Loose steel wires, 2 to 3 m long and set for 5 mm, arrive on magnet wheels and must run down in one layer to pocket discs, which drop them one by one. Design the rib that leads them; six stand in a row, 120 a year.

Datum is the pocket disc's shaft; upstream and up are positive. The disc's radius is 70. A waiting pocket takes wires that run straight at the shaft, 30° above level. The magnet wheel's axis is at (920, 105), radius 130. Both shafts pass through the rib in bushes 36 mm outside.

Wires fall on the downstream side of the disc, against a front guide at -73; 8 mm wires must pass too. A carriage passes below, its top at -90. The rib stands on a block 100 mm long, centred at 520, top at 49.5. A full queue weighs up to 300 N on one rib.

One plate can do all three jobs: strip, slide and guide. I cut it from 9.53 mm S355.

The top edge falls at 12.3°. Its upper end lies inside the magnet wheel's circle, so wires are lifted off the rim about 75 mm past the wheel's axis. Near the disc, 96 mm from the shaft, the edge steepens to 30°. There it runs 2.5 mm below the line through the shaft, which puts a 5 mm wire's centre on that line.

Past the shaft the plate turns down into a vertical edge at -61. With the front guide that leaves a 12 mm slot, wide enough for 8 mm wire. It ends at -85, 5 mm above the carriage.

Beside the seat the rib is 77 mm deep. Even with all 300 N acting 300 mm out, that is about 10 MPa. Two 36 mm holes take the bushes. Corners are rounded by 5 mm, and the rim is brushed.

The model, in CadQuery:

```python
"""Wire slide. Strips the wires off the magnets, leads them down to the pocket disc and ends as the rear drop guide.

Drawn in the machine's coordinates: y points upstream, z up from the floor, and the pocket disc's shaft is at y = 1130, z = 1150.
"""

import math
import cadquery as cq

PLATE_10 = 9.53
EDGE_BREAK = 0.3  # on the open rims and ends of pieces that are too large to tumble
WIRE = 5
RIB = PLATE_10
BUSH = 36
POCKET_R = 70
LINE_ENTRY = 30
FEED_Z = (920, 1060)
SLIDE_BEAM_H, SLIDE_BEAM_AT = 100, (1650, 1140)
SLIDE_SEAT = SLIDE_BEAM_AT[1] + SLIDE_BEAM_H / 2
ROTOR_SHAFT = (2050, 1255)
POCKET_SHAFT = (1130, 1150)
SLIDE_KNEE = 96
SLIDE_ANGLE = 12.3
SLIDE_L = 814
DROP_END = FEED_Z[1] + 5  # the feeder passes under the drop guides
SLIDE = [(1165, 1195), (1110, 1200), (1069, 1160), (1069, DROP_END), (1100, DROP_END), (1200, 1100), (1585, SLIDE_SEAT + PLATE_10), (2095, SLIDE_SEAT + PLATE_10), (2095, 1300)]


def polar(centre, radius, degrees):
    return centre[0] + radius * math.cos(math.radians(degrees)), centre[1] + radius * math.sin(math.radians(degrees))


def entry(shaft, degrees, reach, height=0):
    """A point over the floor on which the wires run at a pocket disc."""
    return polar(polar(shaft, reach, degrees), height - WIRE / 2, degrees + 90)


slide_knee = entry(POCKET_SHAFT, LINE_ENTRY, SLIDE_KNEE)

slide = (
    cq.Workplane("YZ")
    .polyline([polar(slide_knee, SLIDE_L, SLIDE_ANGLE), slide_knee, entry(POCKET_SHAFT, LINE_ENTRY, POCKET_R - 10), *SLIDE])
    .close()
    .extrude(RIB / 2, both=True)
    .edges("|X")
    .fillet(5)
    .faces("<X or >X")
    .edges()
    .chamfer(EDGE_BREAK)
)
bores = cq.Workplane("YZ").pushPoints([ROTOR_SHAFT, POCKET_SHAFT]).circle(BUSH / 2).extrude(RIB, both=True)

result = slide.cut(bores)
```
